A cable socket and a vent must seal on the crown of a round aluminium hull, 130 mm across with a 1.5 mm skin. Make them a proper seat. Sixty a year.

The datum is the socket's axis, with distances aft. The hull already has a 17 mm hole at zero and a 12 mm hole at 34 mm.

- **Socket:** a 16 mm threaded body through a seal 20 mm across; two M3 x 8 screws through its 2 mm flange, 13 mm ahead and 13 mm aft.
- **Vent:** M12 x 1.5, with 6 mm of thread and a 17 mm flange.

A clamp stands 29 mm ahead of the socket. Waves wash over this deck, and a snagged cable may pull with 100 N, 14 mm above the socket's seat.

On the bare hull, the crown falls 0.8 mm across the socket's seal, and the skin holds barely one turn of the vent's thread. The boss gives both fittings a flat top and real depth.

It is milled from 6061-T6 as a round-ended block, 24 mm wide and 66 mm long, from 20 mm ahead of the socket to 46 mm aft. That covers both flanges and stays 9 mm clear of the clamp. It is 7 mm thick at the crown, enough for the vent's thread and for 6 mm of each M3 screw.

The underside is hollowed to the hull's radius and bonded. The bond is about 1,100 mm². A sideways pull of 100 N, 21 mm above the hull, tips the boss and loads the bond's edge to about 0.4 MPa. The M3 holes go right through, but they end on unbroken hull skin. The top edge has a 0.4 mm chamfer, and the boss is anodised.

CAD program (CadQuery, mm):

```python
"""Socket boss."""

import cadquery as cq

FLOAT_D = 130
FLOAT_R = FLOAT_D / 2
VENT_THREAD = 12
BOSS_W = 24
BOSS_H = 7
BOSS_SPAN = (-20, 46)
BOSS_CHAMFER = 0.4
SOCKET_THREAD = 16
SOCKET_SCREW_PITCH = 26
VENT_AFT = 34


def hollow_for_hull(piece, depth):
    """Hollows a piece's underside to the hull, whose crown runs along Y so far under the origin."""
    hull = (
        cq.Workplane("XZ", origin=(0, 0, -depth - FLOAT_R))
        .circle(FLOAT_R)
        .extrude(FLOAT_D / 2, both=True)
    )
    return piece.cut(hull)


SOCKET_SCREWS = [(0, side * SOCKET_SCREW_PITCH / 2) for side in (-1, 1)]
BOSS_DEPTH, SOCKET_HOLE = BOSS_H + 1, SOCKET_THREAD + 0.25

boss = (
    cq.Workplane("XY")
    .center(0, sum(BOSS_SPAN) / 2)
    .slot2D(BOSS_SPAN[1] - BOSS_SPAN[0], BOSS_W, 90)
    .extrude(-BOSS_DEPTH)
    .faces(">Z")
    .edges()
    .chamfer(BOSS_CHAMFER)
)
boss = (
    hollow_for_hull(boss, BOSS_H)
    .faces(">Z")
    .workplane(origin=(0, 0, 0))
    .hole(SOCKET_HOLE)
    .pushPoints(SOCKET_SCREWS)
    .hole(3)
    .pushPoints([(0, VENT_AFT)])
    .hole(VENT_THREAD)
)

result = boss
```
